The base carries a welding robot on the shop floor and takes in its wiring. Datum: centre of the sole, x forward, z up.
- Floor: four M16 anchors on a 335 mm square; 12 mm dowels at (130, 170) and (−130, −170).
- Reducer output above: 160 spigot, face at z 168, nine M12 threads on a 125 circle, in threes 22° apart about 60, 180 and 300°. An 8 mm dowel at (62.5, 0) clocks it. A 58 mm cable tube hangs 20 below its face.
- Its 8 mm grease hole, on the same circle at 110°, must drain outside.
- Stop block, 60 × 68, centred at x −176, underside at z 157, four M12 on 30 × 40. It takes 105 kN sideways at z 207.
- Connector plate, 200 × 134, at x −228, centred at z 86, on six M5: four on 182 × 100, and two on the middle line, 60 above and below the centre.
- Under the connector box's roof, at z 139: a cable clamp on two M4 at (−122, ±13) and an M5 earth screw at (−130, −62).
- On the −y side: a rating plate on four M3, 66 × 36, centred at x −180, z 116, and a 4 mm hole at x 0, z 152 for the gauge that sets the turning axis to zero.
- Turning parts reach down to z 172.
- Tilt 2,000 N m, twist 2,450 N m.
- 800 a year.

Tilt and twist must go from a 160 mm spigot to anchors 335 mm apart, with room for wiring inside. A hollow bell does both. At 800 a year I sand cast it in grey iron on one core, since mass at the floor does no harm, and mill it from above, below and behind.

The bell's wall is about 15 mm, and thicker toward the foot. The nine M12 screws go in from inside, through a deck 25 thick. At about 62 kN each they hold 9 × 62 × 0.15 × 62.5 = 5,200 N m by friction, twice the twist. A 62 mm hole clears the cable tube, and the dowel has a slot because the spigot does the centring.

The stop block sits in a pocket 6 deep, with 0.1 play all round, so the pocket's wall takes the shove and the screws only the tipping. A 50 mm rib under it leaves 31 mm of iron.

A threaded port drilled into the deck from the side meets the grease hole. The foot and the connector box have 2° of draft.

The part in CadQuery (millimetres):

```python
"""Base."""

import math
import cadquery as cq


def facing(way, x=0, y=0, z=0):
    """The plane through a point that looks along -x, -y and so on; on upright planes its y is up."""
    across, normal = {"-x": ((0, -1, 0), (-1, 0, 0)), "-y": ((1, 0, 0), (0, -1, 0)),
                      "+z": ((1, 0, 0), (0, 0, 1)), "-z": ((1, 0, 0), (0, 0, -1))}[way]
    return cq.Plane((x, y, z), across, normal)


def polar(r, angle):
    return r * math.cos(math.radians(angle)), r * math.sin(math.radians(angle))


def clusters(d, count, start, step):
    """Groups of three spots on a circle."""
    return [polar(d / 2, start + 360 * k / count + s * step) for k in range(count) for s in (-1, 0, 1)]


def four(w, h):
    return [(a * w / 2, b * h / 2) for a, b in ((1, 1), (-1, 1), (-1, -1), (1, -1))]


def oblong(x0, x1, y0, y1, r):
    return (x1, y1, r), (x0, y1, r), (x0, y0, r), (x1, y0, r)


DRAFT = 2  # castings
PLAY = 0.04  # a spigot is this much under its seat
SCREW = {3: (0.5, 3.4), 4: (0.7, 4.5), 5: (0.8, 5.5), 12: (1.75, 13.5)}  # pitch, clearance hole
DOWEL_FLOAT = 1  # a link centres on its reducer's output; the dowel only clocks it, in a slot that is this much longer along the radius
PLUG_M, PLUG_PITCH, PLUG_L = 10, 1, 8  # grease plugs, DIN 906
RV1_OUT, RV1_OUT_H = 160, 64
FOOT, FOOT_T, FOOT_R = 380, 20, 24
RELIEF_L, RELIEF_W, RELIEF_H, RELIEF_R = 220, 18, 8, 40  # in the sole's edges, between the corner feet
BELL_D, BELL_H, BELL_BOSS, DECK_Z = 244, 165, 186, 143
J1_FACE = 232  # underside of the turret
J1_OUT = J1_FACE - RV1_OUT_H
BOX_X, BOX_W, BOX_H, BOX_WALL = -228, 216, 160, 13
BOX_BEVEL = 1.5  # cast round the connector face
WINDOW_W, WINDOW_H, WINDOW_Z = 170, 104, 86
ANCHORS, ANCHOR_D, ANCHOR_SPOT = four(335, 335), 18, 32  # M16 anchors
FOOT_DOWELS, FOOT_DOWEL_D = [(130, 170), (-130, -170)], 12
JACK_SPOTS, JACK_M = four(340, 250), 10  # for levelling screws
BASE_SEAT_Z = J1_OUT + 3
BASE_WAY_D = 62
BASE_DECK_D = 156
J1_OUT_D = 125
J1_DOWEL_D, J1_DOWEL_L = 8, 20
DRAIN_ANGLE = 110
DRAIN_Z = 153
DRAIN_D = 8
STOP_X = -176
STOP_L = 60
STOP_W = 68
STOP_R = 7
STOP_Z = 163
STOP_SUNK = 6
STOP_PLAY = 0.1  # a pocket takes the blow
BEAM_W, BEAM_Z = 50, 126  # a rib across the box carries the stop
PANEL_T = 4
LABEL_W, LABEL_H, LABEL_T, LABEL_X, LABEL_Z = 76, 46, 0.6, -180, 116
LABEL = cq.Plane((LABEL_X, LABEL_Z * math.tan(math.radians(DRAFT)) - BOX_W / 2 - 3, LABEL_Z), (1, 0, 0),
                 (0, -math.cos(math.radians(DRAFT)), math.sin(math.radians(DRAFT))))
RAMP_T = 4
RAMP_SPOTS = [(-12, 13), (-12, -13)]
MARK_D, MARK_DEPTH = 4, 6  # holes for the zero gauge; the base has one
PORT_DEPTH = 64


def outline(plane, corners):
    """A closed wire on the plane from corners (x, y) or (x, y, radius), anticlockwise."""
    points = [cq.Vector(c[0], c[1]) for c in corners]
    wire = cq.Workplane(plane)
    for k, (p, c) in enumerate(zip(points, corners)):
        a, b = (points[k - 1] - p).normalized(), (points[(k + 1) % len(points)] - p).normalized()
        r, half = c[2] if len(c) > 2 else 0, a.getAngle(b) / 2
        start = p + a * (r / math.tan(half))
        wire = wire.lineTo(start.x, start.y) if k else wire.moveTo(start.x, start.y)
        if r:
            middle = p + (a + b).normalized() * (r / math.sin(half) - r)
            end = p + b * (r / math.tan(half))
            wire = wire.threePointArc((middle.x, middle.y), (end.x, end.y))
    return wire.close()


def revolved(profile):
    """Corners (radius, height) turned about the z axis."""
    return outline("XZ", profile).revolve(360, (0, 0, 0), (0, 1, 0))


def blended(body, boss, radius):
    """Adds a boss and rounds the inside corner that it makes, except on a sole at z = 0."""
    def inside_corner(edge):
        spot = cq.Vertex.makeVertex(*edge.positionAt(0.5).toTuple())
        return (abs(edge.Center().z) > 0.01
                and spot.distance(body.val()) < 0.01 and spot.distance(boss.val()) < 0.01)

    return body.union(boss).edges().filter(inside_corner).fillet(radius)


def rounds(face, spots, profile):
    """Round bodies of one profile (radius, height) at spots of a face."""
    one = revolved(profile).val()
    return cq.Workplane(face).pushPoints(spots).eachpoint(lambda spot: one.moved(spot), True)


def tapped(face, spots, m, grip, length):
    """The blind threads of a bolted joint."""
    pitch = SCREW[m][0]
    tap = math.ceil(length - grip + 1.5 * pitch)
    deep = tap + math.ceil(2 * pitch)
    r = round(m - pitch + 0.01, 1) / 2
    return rounds(face, spots, ((0, 0), (0, -deep - 0.6 * r), (r, -deep), (r, -tap), (m / 2, -tap), (m / 2, 0)))


def base_skin():
    foot = (outline("XY", oblong(-FOOT / 2, FOOT / 2, -FOOT / 2, FOOT / 2, FOOT_R))
            .extrude(FOOT_T, taper=DRAFT).faces(">Z").edges().fillet(4))
    bell = revolved(((0, 5), (FOOT / 2 - 5, 5), (FOOT / 2 - 5, FOOT_T - 1), (BELL_D / 2 + 16, 54, 95), (BELL_D / 2, BELL_H, 6),
                     (BELL_BOSS / 2, BELL_H, 3), (BELL_BOSS / 2 - 1, BASE_SEAT_Z), (0, BASE_SEAT_Z)))
    # connector box
    box = (outline("XY", oblong(BOX_X - 30, -20, -BOX_W / 2 - 3, BOX_W / 2 + 3, 16))
           .extrude(BOX_H, taper=DRAFT).faces(">Z").edges().fillet(8))
    skin = blended(foot.union(bell), box, 8)
    pad = (outline(facing("+z", STOP_X, 0, BOX_H - 5),
                   oblong(-STOP_L / 2 - 3, STOP_L / 2 + 3, -STOP_W / 2 - 3, STOP_W / 2 + 3, 6))
           .extrude(STOP_Z - BOX_H + 5, taper=5))
    skin = blended(skin, pad, 2)
    beyond = cq.Workplane("YZ", origin=(BOX_X, 0, 0)).rect(1000, 1000).extrude(-100)
    return skin.cut(beyond).faces("<X").edges("not <Z").chamfer(BOX_BEVEL)


def base_room():
    room = revolved(((0, -10), (160, -10), (160, 14, 5), (BELL_D / 2 + 2, 44, 60), (BELL_D / 2 - 12, DECK_Z - 3, 12), (0, DECK_Z - 3)))
    room = room.union(
        outline(facing("+z", z=-10), oblong(BOX_X + BOX_WALL + 8, -30, BOX_WALL - BOX_W / 2 - 2, BOX_W / 2 - BOX_WALL + 2, 18))
        .extrude(DECK_Z + 6, taper=1).faces(">Z").edges().fillet(8))
    for x, y in JACK_SPOTS:  # the sole is relieved under the levelling screws
        reach = math.hypot(x, y)
        s = (20 - 12) / reach
        c = math.sqrt(1 - s * s)
        room = room.union(
            cq.Workplane(cq.Plane((0, 0, -10), (x, y, 0), (0, 0, 1)))
            .moveTo(20 * s, -20 * c)
            .lineTo(reach + 12 * s, -12 * c)
            .threePointArc((reach + 12, 0), (reach + 12 * s, 12 * c))
            .lineTo(20 * s, 20 * c)
            .close()
            .extrude(17))
    beam = (outline(facing("-z", STOP_X, 0, DECK_Z), oblong(-BEAM_W / 2 - 2, BEAM_W / 2 + 2, -BOX_W, BOX_W, 12))
            .extrude(DECK_Z - BEAM_Z, taper=8).faces("<Z").edges().fillet(4))
    window = (outline(cq.Plane((BOX_X - 10, 0, WINDOW_Z), (0, 1, 0), (1, 0, 0)),
                      oblong(-WINDOW_W / 2, WINDOW_W / 2, -WINDOW_H / 2, WINDOW_H / 2 - 2, 8))
              .extrude(35))
    return room.cut(beam).union(window)


base = base_skin().cut(base_room())

# the reducer's seat, the way through and the deck's underside
base = base.cut(revolved((
    (0, DECK_Z - 4), (BASE_DECK_D / 2, DECK_Z - 4), (BASE_DECK_D / 2, DECK_Z), (BASE_WAY_D / 2, DECK_Z),
    (BASE_WAY_D / 2, J1_OUT - 1), (BASE_WAY_D / 2 + 1, J1_OUT), (RV1_OUT / 2, J1_OUT),
    (RV1_OUT / 2, BASE_SEAT_Z - 0.5), (RV1_OUT / 2 + 0.5, BASE_SEAT_Z), (0, BASE_SEAT_Z))))

# bolts, dowel slot and drain in the seat
base = (
    base.copyWorkplane(cq.Workplane("XY", origin=(0, 0, J1_OUT)))
    .pushPoints(clusters(J1_OUT_D, 3, 60, 22)).hole(SCREW[12][1])
    .pushPoints([(J1_OUT_D / 2, 0)])
    .slot2D(DOWEL_FLOAT + J1_DOWEL_D + PLAY, J1_DOWEL_D + PLAY).cutBlind(-(J1_DOWEL_L / 2 + 1))
    .pushPoints([polar(J1_OUT_D / 2, DRAIN_ANGLE)]).hole(DRAIN_D, J1_OUT - DRAIN_Z)
)

# pocket for the stop
base = base.cut(
    outline(facing("+z", STOP_X, 0, STOP_Z),
            oblong(-STOP_L / 2 - STOP_PLAY, STOP_L / 2 + STOP_PLAY, -STOP_W / 2 - STOP_PLAY, STOP_W / 2 + STOP_PLAY, STOP_R + STOP_PLAY))
    .extrude(-STOP_SUNK))

# threads: stop, panel, earth, label, cable clamps
base = (
    base.cut(tapped(facing("+z", STOP_X, 0, STOP_Z - STOP_SUNK), four(30, 40), 12, 43, 60))
    .cut(tapped(facing("-x", BOX_X, 0, WINDOW_Z), [*four(182, 100), (0, 60), (0, -60)], 5, PANEL_T, 12))
    .cut(tapped(facing("-z", -130, -62, DECK_Z - 4), [(0, 0)], 5, 1.4, 12))
    .cut(tapped(LABEL, four(LABEL_W - 10, LABEL_H - 10), 3, LABEL_T, 6))
    .cut(tapped(facing("-z", -110, 0, DECK_Z - 4), RAMP_SPOTS, 4, RAMP_T, 12))
)

# grease port: the thread for the plug, and the passage
port = cq.Plane((*polar(BELL_D / 2, DRAIN_ANGLE), DRAIN_Z), (*polar(1, DRAIN_ANGLE + 90), 0), (*polar(1, DRAIN_ANGLE), 0))
port_r = (PLUG_M - PLUG_PITCH) / 2
base = base.cut(rounds(port, [(0, 0)], (
    (0, 8), (0, -PORT_DEPTH - 0.6 * port_r), (port_r, -PORT_DEPTH), (port_r, -PLUG_L - 2),
    (PLUG_M / 2, -PLUG_L - 2), (PLUG_M / 2, 8))))

relief = outline("XY", oblong(FOOT / 2 - RELIEF_W, FOOT / 2 - RELIEF_W + 3 * RELIEF_R, -RELIEF_L / 2, RELIEF_L / 2, RELIEF_R)).extrude(RELIEF_H)
for angle in (-90, 0, 90):
    base = base.cut(relief.rotate((0, 0, 0), (0, 0, 1), angle))

# holes in the foot
base = (
    base.copyWorkplane(cq.Workplane("XY", origin=(0, 0, FOOT_T)))
    .pushPoints(ANCHORS).cboreHole(ANCHOR_D, ANCHOR_SPOT, 2, FOOT_T)
    .pushPoints(JACK_SPOTS).hole(JACK_M, FOOT_T)
    .pushPoints(FOOT_DOWELS).hole(FOOT_DOWEL_D, FOOT_T)
)

# zero mark
mark_r = MARK_D / 2
base = base.cut(rounds(facing("-y", 0, -124, 152), [(0, 0)], (
    (0, 3), (0, -MARK_DEPTH - 0.6 * mark_r), (mark_r, -MARK_DEPTH), (mark_r, 3))))

result = base
```
